Owners lift this lid with one finger to reach the display in the roof of a robotic mower, and it must stay shut in rain and when the mower is carried. From the hinge pin's axis (x forward, z up), the roof opening runs from x = 6.4 back to a stop key at x = −175, is 132 mm wide in front and about 115 mm at the key, and the roof round it is crowned to 450 mm radius across, and falls from about 4 mm above the pin in front to about 9 mm below it at the key; the 2 × 36 mm pin, glued into the lid, turns in a block 28 mm wide, which lets it snap out before a forced lid breaks, and two rests with 6 × 3 mm magnets face up at x = −163, y = ±46, z = −15. It has to open past upright, may be forced by hand, lies in full sun, and is needed 30,000 times a year.

A thin lid that people will force calls for a tough plastic. Polycarbonate lets the plate be 2.2 mm thick and its two hinge knuckles only 2 mm. It must be a UV-stabilised grade, because plain polycarbonate turns brittle in full sun.

The plate follows the roof's crown and stands 1.5 mm proud of it. It ends 3 mm ahead of the pin. This short end swings down into the opening, until the lid's outer face leans on the opening's front edge and stops past upright.

The knuckles hang at y = 14.3 to 16.3 mm, which leaves 0.3 mm beside the hinge block on each side. Their 2.1 mm bores take the pin. They lie across the mould's opening, so a core pin from each side forms them.

Two bosses reach down to the rests, each with a 6.1 mm pocket, 3 mm deep, for a magnet that pulls on the one below. Between them the rear edge has a notch 11 mm deep and about 80 mm wide at its mouth, where a finger gets hold.

CAD program (CadQuery, mm):

```python
"""Hatch. Lid over the display: finger scoop at the back, two knuckles in front.
x forward, z up; the origin is the mower's, and the hinge pin's axis lies at x = -187, z = 260."""

import math
import cadquery as cq

ROOF_R = 450
SPINE = [(-440, 238), (-390, 247), (-330, 255), (-260, 261), (-180, 264), (-100, 263), (-40, 257), (10, 247), (60, 230), (110, 207), (150, 185), (190, 161), (230, 136)]
HATCH = [(-183, 0, 300), (-187, 65, 21), (-280, 63, 400), (-361, 57.1, 2)]
HATCH_PROUD = 1.5
HATCH_T = 2.2
HINGE_X, HINGE_Z, HINGE_HALF, HINGE_PIN = -187, 260, 14, 2
HATCH_RESTS = [(-350, 46), (-350, -46)]


def grown(plan, by):
    """The corners (x, y) of an anticlockwise outline, with every side moved outward."""
    points = [cq.Vector(p[0], p[1], 0) for p in plan]
    normals = [(q - p).normalized().cross(cq.Vector(0, 0, 1)) for p, q in zip(points, points[1:] + points[:1])]
    return [p + (m + n) * (by / (1 + m.dot(n))) for p, m, n in zip(points, normals[-1:] + normals, normals)]


def level(plan, z, grow=0):
    """An outline of corners (x, y, radius) at height z, grown all round."""
    points = grown(plan, grow)
    outline = cq.Workplane("XY", origin=(0, 0, z))
    for k, p in enumerate(points):
        r = plan[k][2] + grow if plan[k][2] else 0
        back = (points[k - 1] - p).normalized()
        ahead = (points[(k + 1) % len(points)] - p).normalized()
        half = back.getAngle(ahead) / 2
        start = p + back * (r / math.tan(half))
        middle = p + (back + ahead).normalized() * (r / math.sin(half) - r)
        end = p + ahead * (r / math.tan(half))
        outline = outline.lineTo(start.x, start.y) if k else outline.moveTo(start.x, start.y)
        if r:
            outline = outline.threePointArc((middle.x, middle.y), (end.x, end.y))
    return outline.close().val()


def whole(half):
    """An anticlockwise outline from its left half, which is listed from front to back."""
    return [*half, *((p[0], -p[1], *p[2:]) for p in half[::-1] if p[1])]


def stack(*outlines):
    return cq.Workplane(obj=cq.Solid.makeLoft(list(outlines), True))


spine = cq.Edge.makeSpline([cq.Vector(x, 0, z) for x, z in SPINE]).positions([k / 400 for k in range(401)])


def roof_z(x, y=0, depth=0):
    """Height of the roof, or of a surface that lies depth under it."""
    a, b = next((a, b) for a, b in zip(spine, spine[1:]) if b.x >= x - 1e-6)
    slope = (b.z - a.z) / (b.x - a.x)
    return a.z + slope * (x - a.x) - y * y / (2 * ROOF_R) - depth * math.sqrt(1 + slope ** 2 + (y / ROOF_R) ** 2)


def under_roof(depth=0):
    """All that lies more than depth under the roof, around the hatch."""
    xs = range(HATCH[-1][0] - 20, HATCH[0][0] + 20, 10)
    ys = range(-80, 81, 10)
    points = [[cq.Vector(x, y, roof_z(x, y, depth)) for y in ys] for x in xs]
    top = cq.Face.makeSplineApprox(points, tol=0.005, minDeg=3, maxDeg=8)
    return cq.Workplane(obj=cq.Solid.extrudeLinear(top, cq.Vector(0, 0, -200)))


hatch_rest_z = round(roof_z(*HATCH_RESTS[0])) - 5

plan = whole(HATCH)
scoop = whole([(HATCH[-1][0] + 11, 24, 8), (HATCH[-1][0] - 8, 52, 0)])
knuckle = [(HINGE_X - 9, HINGE_Z + 4.5), (HINGE_X - 3, HINGE_Z - 3), (HINGE_X + 2.4, HINGE_Z - 3), (HINGE_X + 2.7, HINGE_Z + 4.5)]

knuckles = (
    cq.Workplane("XZ", origin=(0, -HINGE_HALF - 0.3, 0))
    .polyline(knuckle)
    .close()
    .extrude(2)
    .mirror("XZ", (0, 0, 0), union=True)
)
pegs = (
    cq.Workplane("XY", origin=(0, 0, hatch_rest_z))
    .pushPoints(HATCH_RESTS)
    .circle(9 / 2)
    .extrude(258 - hatch_rest_z, taper=-0.6)
)
recesses = (
    cq.Workplane("XY", origin=(0, 0, hatch_rest_z))
    .pushPoints(HATCH_RESTS)
    .circle(6.1 / 2)
    .extrude(3)
)
hinge_bore = (
    cq.Workplane("XZ", origin=(HINGE_X, 0, HINGE_Z))
    .circle((HINGE_PIN + 0.1) / 2)
    .extrude(70, both=True)
)

hatch = (
    stack(level(plan, 238), level(plan, 270, -0.6))
    .intersect(under_roof(-HATCH_PROUD))
    .cut(under_roof(HATCH_T - HATCH_PROUD).cut(knuckles).cut(pegs))
    .cut(stack(level(scoop, 240, -0.4), level(scoop, 262, 0.4)))
    .cut(recesses)
    .cut(hinge_bore)
)

result = hatch
```
